- Hinged front of a three-pole switch. It carries three fuses and is swung by hand to make and break the circuit.
- Datum: centre of the mounting plate's face; X across, Y up, Z out (mm).
- Pivots: 7 mm pins at Y −119, Z 73, X ±115.3 to 122, with a flat 1.5 behind the axis. Lift off at 50°; rest at 70° on bars above the pins, at Y −107 to −84, Z 83.5 to 88.
- Base rim at Z 90. Guard pads at X ±117.8 to 122, Y 52 to 65, rise to Z 91.5; phase walls at X ±41, Y −50 to 102, rise to Z 112.
- An indicator board, 77 × 15.8 × 1.6, stands beside each fuse holder, at X −22.4 to −20.8 from its pole, Y −40 to 37, Z 108.5 to 124.3; the cover keeps it in place.
- Poles at X 0 and ±82. Each fuse holder takes four 3.5 tapping screws at ±32 from its pole, Y −48.5 and 53.3, on seats at Z 109. Each fuse drags with about 184 N.
- Windows 42 wide, faces at Z 129, slide down 11; a 10 mm release button at Y 61.
- Seal tabs 3.4 × 8.8 at X ±101, Y 73. Detent bumps 0.9 high at Y 85, Z 100.
- 400 N push at the hand.
- 20,000 a year.

The hand needs a long lever, so the grip runs across the top at Y 138.5, 257.5 mm from the pivots. It is a 17 mm ribbed bar, cored from behind so that no thick section sinks in the mould.

The rest is a 2.5 mm shell in PA6-GF30 V0. Two slides form its sides and hooks. Glass-filled nylon cracks from sharp inside corners, so they get radii of at least 0.5 mm. The model draws these at the upper corners of the window openings, cut back to clear the panes, and three larger ones on each arm. It leaves the rest sharp: they are outer edges of the mould's steel, and a note on the mould's drawing has them rounded to 0.5 mm. Only the windows' detent notches stay sharp, to fit the nubs. The windows' designer is asked for 0.5 mm radii on the lower ends of the tongues too: sharp ones would foul the rounded corners at the foot by 0.1 mm when a window is down.

The hinge arms are 5.8 mm wide and curve round the base's stop bars. Each hook's mouth is 5.35 mm wide: it passes the pin across its 5 mm flat at 50°, and holds the 7 mm diameter elsewhere.

Twelve bosses take the holders. Ribs 1.8 mm thick run past the inner eight from the foot to the finger recess and carry the fuses' drag into the shell.

Guides behind each window have two notches 11 mm apart for its detents. Keyholes clear the seal tabs as they swing, and 5 mm holes in the sides catch the detent bumps.

The model, in CadQuery:

```python
"""Cover."""

from math import radians, sqrt, tan

import cadquery as cq

HALF = 125
PITCH = 82
POLES, BETWEEN, SIDES = (-PITCH, 0, PITCH), (-PITCH / 2, PITCH / 2), (-1, 1)
WALL, THIN, PLAY, DRAFT = 2.5, 2, 0.2, 0.5
CORNER = 0.5  # least inside radius; the mould has it wherever a corner is sharp here, except in the detent notches
LEAN = tan(radians(DRAFT))
BLADE_Z = (48.5, 80.5)
LUG_HEAD = (BLADE_Z[0] + 60, BLADE_Z[0] + 70)
RIM = 90
RIM_END = 123
BAY_TOP = 112
VENT_W = 2.3
PIVOT_Y = -119
PIVOT_Z = 73
PIVOT_D = 7
PIVOT_FLAT = 1.5
STOP_Z = 83.5
OPEN, UNHOOK = 70, 50  # degrees: the cover rests on its stops; its hooks lift off the pivots
SEAL_X = 101
SEAL_Y = 73
SEAL_EYE = 134
CAP_TOP = 164
COVER_X, COVER_FOOT, FRONT, CREASE, EDGE, BEVEL = 123.3, -92, 129, 57, 2.5, (4.8, 2)
BROW, CROWN = (93, 134.5), (132.5, 137)
GRIP_Y, GRIP_Z, GRIP_D, RIB_PITCH, RIB_T, GRIP_END = 138.5, 132, 17, 5.8, 2.8, 125
RIBS, CHEEK_RIB = range(-20, 21), 15
SCOOP_X, SCOOP_MID, SCOOP_END = 85.4, (106, 114.5), 111
RING_Y, RING_Z, RING_D, RING_BORE = (-53, 85), 101, 13, 9
GROOVE_Z, GROOVE_Y, LOUVRE_END = [93.5 + 5.2 * k for k in range(7)], (-88, 49), -60
RELIEFS, ARM_RELIEF, RELIEF_DEEP = ((-48, -31), (29, 77)), -77, 1.5
KEY_D, KEY_SLOT, SLIT_AT, SLIT = 6.5, (3.5, 12.6), (-27, 68.5), (2.5, 19)
ARM_X, ARM_R, ARM_END, ARM_BACK, ARM_RIM, NECK_R, HOOK_R, HEEL, GRIP_SLOT = (116, 121.8), (46, 64), -54.5, 18.5, 4, 7, 10, 12, 7
ARM_WEB, ELBOW_Y, ROOT_END, ROOT_R = 3.8, (-106, -77), -38.5, 12  # the arm is solid at its elbow, and its web runs on behind the louvres
DETENT_D = 5
EAR_X = 32
EAR_T = 4
SOCKET = 1.5
BEAM_T = 1.8
HOLDER_PILOT = 2.9
HOLDER_BOSS = 7
HOLDER_SCREWS = [(s * EAR_X, y) for s in SIDES for y in (-48.5, 53.3)]
PANE_X = 21
PANE_Z = (127, FRONT)
TRAVEL = 11
TONGUE_X = 25
TONGUE_Z = (124.7, 126.3)
GUIDE_X = (25.2, 27.3)
TONGUE_END = COVER_FOOT + WALL + (TONGUE_Z[1] - RIM) * LEAN + TRAVEL
NUB_Y = -59
NUB = 1.3
LOCK_Z = (123.5, 126.8)
HOLDER_Z = (LUG_HEAD[0] - THIN, 124.5)
BUTTON_Y = 61
ARCH_R = 7.3
BOARD_Z = (108.5, 124.3)
BOARD_X = -22.4
KEEPERS, BOARD_PLAY = (-38, 36), 0.3


def about(middle, size):
    return middle - size / 2, middle + size / 2


def both(half):
    """A whole outline from its right half."""
    return half + [(-x, y) for x, y in reversed(half)]


def across(axis, at):
    """A workplane across an axis; it is drawn on in the other two, in the order X, Y, Z."""
    return cq.Workplane({"X": "YZ", "Z": "XY"}[axis]).workplane(offset=at)


def prism(points, span, axis="Z"):
    """An outline extruded along an axis."""
    return across(axis, span[0]).polyline(points).close().extrude(span[1] - span[0])


def rod(d, at, span, axis="Z"):
    return across(axis, span[0]).moveTo(*at).circle(d / 2).extrude(span[1] - span[0])


def cone(d, at, span, angle=DRAFT):
    """A round feature along Z, narrowing toward the end of the span."""
    high = abs(span[1] - span[0])
    end = d / 2 - high * tan(radians(angle))
    return cq.Workplane(obj=cq.Solid.makeCone(d / 2, end, high, cq.Vector(*at, span[0]), cq.Vector(0, 0, span[1] - span[0])))


def nub(x, y, high):
    """A detent bump on a face at x, with flanks of 45 degrees."""
    foot = abs(high) + 0.4
    return [(x - high / 2, y - foot), (x, y - foot), (x + high, y - 0.4), (x + high, y + 0.4), (x, y + foot), (x - high / 2, y + foot)]


def box(xs, ys, zs):
    return cq.Workplane("XY", origin=(sum(xs) / 2, sum(ys) / 2, zs[0])).rect(xs[1] - xs[0], ys[1] - ys[0]).extrude(zs[1] - zs[0])


def block(xs, ys, zs):
    """The same, narrowing toward the end of zs."""
    return cq.Workplane("XY", origin=(sum(xs) / 2, sum(ys) / 2, zs[0])).rect(xs[1] - xs[0], ys[1] - ys[0]).extrude(zs[1] - zs[0], taper=DRAFT)


def pair(shape):
    """A feature and its twin on the left."""
    return shape.mirror("YZ", union=True)


def copies(shape, points):
    return cq.Workplane(obj=cq.Compound.makeCompound([shape.val().moved(cq.Location(p)) for p in points]))


def corner(y, z):
    """The edge nearest to a point of the side view, on a prism from the middle to HALF."""
    return cq.selectors.NearestToPointSelector((HALF / 2, y, z))


def hull(wall):
    """The cover's side view, across its width; with a wall, the room behind it."""
    foot, front, edge = COVER_FOOT + wall, FRONT - wall, EDGE * (not wall)
    knee = [(foot + (front - edge - RIM) * LEAN, front - edge)] + [(foot + edge, front)] * bool(edge)
    view = (
        across("X", -HALF)
        .polyline([(RIM_END, RIM), (foot, RIM), *knee, (CREASE, front)])
        .threePointArc((BROW[0], BROW[1] - wall), (CROWN[0], CROWN[1] - wall))
    )
    if wall:
        return view.lineTo(CROWN[0], CAP_TOP).lineTo(CAP_TOP, CAP_TOP).lineTo(CAP_TOP, RIM).close().extrude(2 * HALF)
    body = view.lineTo(GRIP_Y - 1, GRIP_Z - 8).radiusArc((RIM_END, RIM), -60).close().extrude(2 * HALF)
    return body.union(rod(GRIP_D, (GRIP_Y, GRIP_Z), (-HALF, HALF), "X"))


def scoop(wall):
    """The finger recess; with a wall, its back."""
    floor = cq.Edge.makeThreePointArc(cq.Vector(*BROW), cq.Vector(*SCOOP_MID), cq.Vector(SCOOP_END, RIM + WALL))
    middle = floor.arcCenter()
    half = SCOOP_X + wall + (CAP_TOP - RIM) * LEAN
    return (
        block((-half, half), (0, 2 * CAP_TOP), (CAP_TOP, RIM - 1))
        .intersect(box((-HALF, HALF), (BROW[0] - 10, CAP_TOP + 5), (RIM + WALL - wall, GRIP_Z + GRIP_D / 2 + 2)))
        .cut(rod(2 * (floor.radius() - wall), (middle.x, middle.y), (-HALF, HALF), "X"))
    )


def hook():
    """A swan-neck hinge arm, drawn open against its stop; its mouth passes the pivot's flat at UNHOOK"""
    stop, reach, bore = STOP_Z - PIVOT_Z, ARM_R[1], PIVOT_D / 2 + 0.15
    flat, span = PIVOT_FLAT + PLAY, (0, HALF)
    heel = [(-HOOK_R / 2, HOOK_R - 1.5), (0, 0.2 - HOOK_R), (2 * reach, HOOK_R - 0.2 - 2 * HEEL), (2 * reach, stop), (1, stop)]
    arm = (
        box(span, (-CAP_TOP, CAP_TOP), (0, CAP_TOP))
        .cut(rod(2 * ARM_R[0], (0, 0), span, "X"))
        .union(prism(heel, span, "X"))
        .intersect(rod(2 * reach, (0, 0), span, "X"))
        .edges(corner(ARM_R[0], stop))
        .fillet(NECK_R)
        .union(rod(2 * HOOK_R, (0, 0), span, "X"))
    )
    mouth = (
        cq.Workplane("YZ")
        .moveTo(-2 * HOOK_R, bore)
        .lineTo(0, bore)
        .threePointArc((bore, 0), (-sqrt(bore**2 - flat**2), -flat))
        .lineTo(-2 * HOOK_R, -flat)
        .close()
        .extrude(HALF)
        .rotate((0, 0, 0), (1, 0, 0), OPEN - UNHOOK)
    )
    neck = (
        arm.cut(mouth)
        .rotate((0, 0, 0), (1, 0, 0), -OPEN)
        .translate((0, PIVOT_Y, PIVOT_Z))
        .intersect(box(span, (-CAP_TOP, 0), (ARM_BACK, RIM + THIN)))
    )
    shank = [(PIVOT_Y + reach - 2, PIVOT_Z - 14), (PIVOT_Y + reach, PIVOT_Z - 4), (ARM_END, RIM), (ARM_END + 0.4, FRONT - WALL), (COVER_FOOT + 1, FRONT - WALL),
             (COVER_FOOT + 1, RIM), (PIVOT_Y + reach - 2, RIM)]
    view = neck.union(prism(shank, span, "X")).edges(corner(PIVOT_Y + ARM_R[0], RIM)).fillet(WALL)
    pocket = (
        cq.Workplane("YZ")
        .newObject(neck.faces("<X").val().outerWire().offset2D(-ARM_RIM))
        .toPending()
        .extrude(HALF)
        .translate((ARM_X[0] + ARM_WEB, 0, 0))
        .cut(rod(2 * HOOK_R, (PIVOT_Y, PIVOT_Z), (0, 2 * HALF), "X"))
        .cut(box((0, 2 * HALF), ELBOW_Y, (0, RIM)))
    )
    channel = view.cut(pocket)
    # a web leads its pull into the side wall, and runs out along the rim
    edge = RIM + RELIEF_DEEP
    web = [(ARM_END - ARM_RIM, PIVOT_Z - 18), (RELIEFS[0][0] - 1, edge), (ROOT_END, edge), (ROOT_END + 0.4, FRONT - WALL), (ARM_END - THIN, FRONT - WALL)]
    root = prism(web, span, "X").edges(corner(RELIEFS[0][0], edge)).fillet(ROOT_R)
    width = (
        cq.Workplane("XZ")
        .polyline([(ARM_X[0], ARM_BACK), (ARM_X[1], ARM_BACK), (ARM_X[1], FRONT), (ARM_X[0] - (FRONT - ARM_BACK) * LEAN, FRONT)])
        .close()
        .extrude(CAP_TOP)
    )
    return channel.union(root.intersect(width.translate((ARM_RIM, 0, 0)))).intersect(width)


inner, under, r = COVER_X - WALL, FRONT - WALL, GRIP_D / 2
centre, cheek = (GRIP_Y, GRIP_Z), SCOOP_X + WALL

room = hull(WALL).intersect(block((-inner, inner), (-CAP_TOP, 2 * CAP_TOP), (RIM, CAP_TOP))).cut(scoop(WALL))

profile = both([(RIB_T / 2, 0), (RIB_T / 2 - 0.3, r)])
rib = (
    cq.Workplane("XY")
    .placeSketch(cq.Sketch().polygon([*profile, profile[0]]).vertices(">Y").fillet(0.6))
    .revolve(360, (0, 0, 0), (1, 0, 0))
)

sides = (
    across("Z", RIM)
    .polyline(both([(COVER_X - 3, COVER_FOOT - 1), (COVER_X, COVER_FOOT + 2), (COVER_X, CAP_TOP)]))
    .close()
    .extrude(CAP_TOP - RIM, taper=DRAFT)
)
cover = hull(0).intersect(sides)

# the side bevel runs out above the crease
sections = [
    cq.Wire.makePolygon(
        [
            cq.Vector(COVER_X - 2 * BEVEL[0], y, z + BEVEL[1]),
            cq.Vector(COVER_X + BEVEL[0], y, z - 2 * BEVEL[1]),
            cq.Vector(COVER_X + BEVEL[0], y, z + BEVEL[1]),
        ],
        close=True,
    )
    for y, z in ((COVER_FOOT, FRONT), (CREASE - 8, FRONT), (CREASE + 14, FRONT + 5))
]
bevel = cq.Workplane(obj=cq.Solid.makeLoft(sections, True))

cover = cover.cut(room).cut(scoop(0))
for ys in RELIEFS:
    cover = cover.cut(pair(box((inner - 0.5, HALF), ys, (RIM, RIM + RELIEF_DEEP))))
cover = cover.union(pair(hook())).cut(pair(bevel))
gusset = [(GRIP_Y - 24, CROWN[1] - 1), (GRIP_Y - 1, CROWN[1] - 1), (GRIP_Y - 1, GRIP_Z + r - 0.2)]
for x in (cheek - 0.8, inner + 0.8):
    cover = cover.union(pair(prism(gusset, about(x, THIN), "X")))
cover = cover.union(pair(block((cheek - 1, inner + 1), (RIM_END - WALL, RIM_END), (CROWN[1] - 2, RIM))))

# grip: a bar cored from behind, whose back runs on under webs over the cheeks; a row of ribs; a cored boss at each end
slot = (
    cq.Workplane("YZ", origin=(-HALF, *centre))
    .moveTo(-GRIP_SLOT / 2 - PLAY, -r)
    .lineTo(-GRIP_SLOT / 2, 0)
    .threePointArc((0, GRIP_SLOT / 2), (GRIP_SLOT / 2, 0))
    .lineTo(GRIP_SLOT / 2 + PLAY, -r)
    .close()
    .extrude(2 * HALF)
)
bar = (
    rod(GRIP_D - 2, centre, about(0, 2 * inner + 2), "X")
    .cut(slot)
    .cut(pair(box((SCOOP_X + 1.5, HALF), (0, CAP_TOP), (GRIP_Z + RIB_T, CAP_TOP))))
)
cover = cover.union(bar)
cover = cover.union(pair(box((cheek - 1, inner + 1), (GRIP_Y - r - 0.5, GRIP_Y + r - 2), (GRIP_Z, GRIP_Z + RIB_T))))
cover = cover.union(copies(rib, [(k * RIB_PITCH, *centre) for k in RIBS if abs(k) != CHEEK_RIB]))
cover = cover.union(pair(rod(GRIP_D - 1.5, centre, (inner + 1, GRIP_END), "X")))
spokes = cq.Workplane("YZ", origin=(GRIP_END - 2.8, *centre)).polarArray(r - 3, 0, 360, 4).rect(5, 1.6).extrude(2.8)
cross = rod(2 * (r - 2.5), centre, (GRIP_END - 2.8, GRIP_END), "X").cut(spokes)
cover = cover.cut(pair(cross))

# sides
grooves = (
    across("X", COVER_X - 1)
    .pushPoints([(sum(GROOVE_Y) / 2, z) for z in GROOVE_Z])
    .rect(GROOVE_Y[1] - GROOVE_Y[0], VENT_W)
    .extrude(HALF - COVER_X + 1)
)
louvres = (
    across("X", COVER_X - 1)
    .pushPoints([((GROOVE_Y[0] + LOUVRE_END) / 2, z) for z in GROOVE_Z])
    .rect(LOUVRE_END - GROOVE_Y[0], VENT_W)
    .extrude(ARM_X[0] + THIN - COVER_X + 1, taper=DRAFT)
)
cover = cover.cut(pair(grooves)).cut(pair(louvres))
cover = cover.cut(pair(box((ARM_X[1], HALF), (ARM_RELIEF, RELIEFS[0][0]), (RIM, RIM + RELIEF_DEEP))))
for y in RING_Y:
    cover = cover.union(pair(rod(RING_D, (y, RING_Z), (inner + 1, GRIP_END - 0.5), "X")))
    cover = cover.cut(pair(rod(RING_BORE, (y, RING_Z), (inner + 0.9, HALF), "X")))
cover = cover.cut(pair(rod(DETENT_D, (RING_Y[1], RING_Z), (inner - 1, HALF), "X")))

# front
key = rod(KEY_D, (SEAL_X, SEAL_Y), (under, CAP_TOP)).union(box(about(SEAL_X, KEY_SLOT[0]), about(SEAL_Y, KEY_SLOT[1]), (under, CAP_TOP)))
cover = cover.cut(pair(key))
cover = cover.cut(pair(cone(2 * KEY_D, (SEAL_X, SEAL_Y), (SEAL_EYE, FRONT + 1), angle=45)))
slit = box(about(SLIT_AT[0], SLIT[0]), about(SLIT_AT[1], SLIT[1]), (under, CAP_TOP))
cover = cover.cut(slit.cut(room.translate((0, 0, 1.3))))
for x in BETWEEN:  # phase ribs
    cover = cover.union(block(about(x, BEAM_T), (COVER_FOOT, SCOOP_END), (BROW[1], BAY_TOP + 1)).intersect(room))
for x in (EAR_X, PITCH - EAR_X):  # beams lead the fuses' pull from the screw bosses to the foot and the recess
    beam = block(about(x, BEAM_T), (COVER_FOOT, SCOOP_END), (BROW[1], HOLDER_Z[0] + EAR_T + PLAY)).intersect(room)
    cover = cover.union(pair(beam))

poles = [(x, 0, 0) for x in POLES]
window = (
    box(about(0, 2 * (PANE_X + PLAY)), (TONGUE_END - TRAVEL + 0.1, CREASE), (under - 1, CAP_TOP))
    .union(rod(2 * ARCH_R, (0, BUTTON_Y), (under - 1, CAP_TOP)))
    .union(prism(both([(ARCH_R + 1, CREASE - 1), (ARCH_R - 0.2, BUTTON_Y + 1.5)]), (under - 1, CAP_TOP)))
    .union(pair(rod(2 * CORNER, (PANE_X + PLAY, CREASE - PLAY), (under - 1, CAP_TOP))))  # round corners, cut back to clear the pane's
)
cover = cover.cut(copies(window, poles))
cover = cover.cut(copies(cone(2 * ARCH_R + 5, (0, BUTTON_Y), (FRONT + 3, FRONT - 1), angle=45), poles))
cover = cover.cut(copies(box(about(0, 2 * (PANE_X + PLAY)), (COVER_FOOT, 0), (PANE_Z[0] - 1, FRONT)), poles))

# window guides with two detent notches, board keepers and screw bosses
fittings = pair(box(GUIDE_X, (TONGUE_END - TRAVEL - 1, NUB_Y + 6), (LOCK_Z[0], under)))
fittings = fittings.union(pair(box(GUIDE_X, (KEEPERS[1], CREASE - 1), (HOLDER_Z[1], under))))
for y in (0, TRAVEL):
    fittings = fittings.cut(pair(prism(nub(TONGUE_X, NUB_Y - y, NUB), (LOCK_Z[0], under))))
for y in KEEPERS:
    fittings = fittings.union(block((-GUIDE_X[1], BOARD_X - BOARD_PLAY), about(y, 1.6), (under, BOARD_Z[0] + 3)))
    fittings = fittings.union(box((BOARD_X - 1, -PANE_X - PLAY), about(y, 1.4), (BOARD_Z[1] + BOARD_PLAY, under)))
for at in HOLDER_SCREWS:
    fittings = fittings.union(cone(HOLDER_BOSS + 0.3, at, (under, HOLDER_Z[0] + EAR_T - SOCKET)))
cover = cover.union(copies(fittings, poles))
pilot = cone(HOLDER_PILOT, (0, 0), (HOLDER_Z[0] + EAR_T - SOCKET, under))
cover = cover.cut(copies(pilot, [(pole + x, y, 0) for pole in POLES for x, y in HOLDER_SCREWS]))

result = cover
```
